- A moulded air plenum in front of a generator's engine blower is open at its left and right sides. This plate closes one side; each set needs two, so 40,000 a year.
- Datum: the plenum's open edge, the inside of its slotted front face, and its mid-height.
- Inside height: 239 mm at the front face, growing by 1° above and below toward the rear.
- A sheet partition closes the rear, 155 mm behind the front face's inside.
- The front face has holes for two 6.3 mm tapping screws, 17 mm in from the open edge and 73 mm above and below mid-height. Its air slots begin 28 mm in from that edge. At the left side a gusset under the plenum's roof also meets the front face, from the roof down to 94 mm above mid-height: its flank is 26.3 mm in from the open edge, and the 0.8 mm fillet at its root begins at 25.5 mm.
- Load: only the blower's slight suction. Outside the plate is the same cool intake air as inside.
- Damp air, -20 to 40 °C.

With hardly any load and the same air on both sides, the plate needs neither a seal nor much strength. I blank it from 1.5 mm galvanised steel and fold one flange, which is enough for damp air inside a housing.

The flange lies behind the plenum's front face and takes both screws in 5 mm pilot holes, so no nuts have to be held inside. It is 24 mm wide and ends 4 mm before the air slots. The gusset at the left side sets this width: a 26 mm flange would still miss the slots, but its edge would overlap the fillet at the gusset's root by 0.5 mm, so it couldn't lie flat. At 24 mm the flange clears the fillet by 1.5 mm and still has 4.5 mm of sheet beyond the pilot holes.

The plate is 237 mm high, which leaves 1 mm above and below at the front. Toward the rear the moulding's draft opens these gaps to nearly 4 mm. They only let in more cool air, so I keep the blank rectangular. It stops 2 mm short of the partition, so it can't hold the plenum off its seat.

The holes are symmetrical about mid-height. Turned over, the same plate closes the other side, and one tool makes both.

The part in CadQuery (millimetres):

```python
"""Side plate. Closes a side of the plenum; the same at both sides.

x = 0 is the plenum's open edge and z = 0 its mid-height. The inside of its front face is at y = -527, and y runs toward the rear.
"""

import cadquery as cq

SHEET_T = 1.5
PARTITION_Y = -372
PILOT = 5
BULK_T = 3
PLENUM_Y = -530
PLENUM_Z = (68.5, 313.5)
SIDE_SCREW_IN, SIDE_SCREW_PITCH = 17, 146

half, face_y = (PLENUM_Z[1] - PLENUM_Z[0]) / 2 - BULK_T - 1, PLENUM_Y + BULK_T

# The inside radius of the bend is one thickness. The flange ends 7 beyond its holes' centres, clear of the fillet at the left gusset's root.
part = (
    cq.Workplane("XY")
    .moveTo(0, PARTITION_Y - 2)
    .lineTo(0, face_y + 2 * SHEET_T)
    .tangentArcPoint((2 * SHEET_T, -2 * SHEET_T))
    .lineTo(SIDE_SCREW_IN + 7, face_y)
    .lineTo(SIDE_SCREW_IN + 7, face_y + SHEET_T)
    .lineTo(2 * SHEET_T, face_y + SHEET_T)
    .tangentArcPoint((-SHEET_T, SHEET_T))
    .lineTo(SHEET_T, PARTITION_Y - 2)
    .close()
    .extrude(half, both=True)
)

part = (
    part.faces("<Y")
    .workplane(origin=(SIDE_SCREW_IN, face_y, 0))
    .rarray(1, SIDE_SCREW_PITCH, 1, 2)
    .hole(PILOT)
)

# Rounds the corners of the outline, but for those that the bend runs into.
part = part.edges("(|X and >Y) or (|Y and >X)").fillet(3)

result = part
```
